A field robot's wheel hangs on an upright plate beside a leaning strut. We need the web that joins the two below their common top plate; eight a year.

Datum: x outward from the robot's middle, z from the ground.
- Strut: 60 mm square tube. Its outer face is at x 254 at z 625 and leans outward 15°. It also leans 15° fore and aft, so the middle of that face shifts by 32 mm between z 625 and 745.
- Upright plate: inner face at x 295, from z 660 to 774.
- Top plate: underside at z 774, welded to both.

The wheel stands at x 575. A bump loads it with 2.9 kN, which is 820 N m at the upright plate. All joints are welded, and the assembly is coated and lives outdoors.

A bump pushes the wheel up, so the top plate is pressed and the web is pulled: 820 N m over roughly 95 mm of height is 8.6 kN in the lower part of the web. With 8 mm of plate and about 40 mm of height sharing it, that is 27 MPa, so S235 is enough.

The outline is a four-sided flat plate, laser cut. One long edge follows the strut's 15°, the other stands against the upright plate. At the strut it starts at z 625, lower than at the plate, so the pull spreads down along the tube. At the plate it starts at z 664, 4 mm above the lower edge, so the weld can run round. It ends at z 745, where the gap has closed to 9 mm and a torch hardly gets in.

Being flat and without holes, the same piece turns over to serve either side.

The part in FreeCAD (millimetres):

```python
"""Gusset."""

import math
import FreeCAD as App
import Part
from FreeCAD import Vector


def tan(degrees):
    return math.tan(math.radians(degrees))


TRACK = 1150
POD_X = -266
HEAD_Z = 660
HEAD_T = 14
TUB_Z = 272
TUB_T = 3
TUB_HALF = 162.5
LEAN = 15
PLATE_T = 8
STRUT = 60
HEAD_X = TRACK / 2 + POD_X - HEAD_T


def tub_x(z):
    """Half the outside width, at height z, of the tub: the robot's sheet body, whose sides lean outward like the strut up to z 450. Above that, their slope is only carried on."""
    return TUB_HALF + (z - TUB_Z) * tan(LEAN)


def strut_x(z):
    """The middle of a strut, which lies along the inside of the tub."""
    return tub_x(z) - (TUB_T + STRUT / 2) / math.cos(math.radians(LEAN))


flank = lambda z: (strut_x(z) + STRUT / 2 / math.cos(math.radians(LEAN)), z)
outline = [flank(625), (HEAD_X, HEAD_Z + 4), (HEAD_X, 745), flank(745)]
points = [Vector(x, -PLATE_T / 2, z) for x, z in outline]
gusset = Part.Face(Part.makePolygon(points + points[:1])).extrude(Vector(0, PLATE_T, 0))

result = gusset
Part.show(result)
```
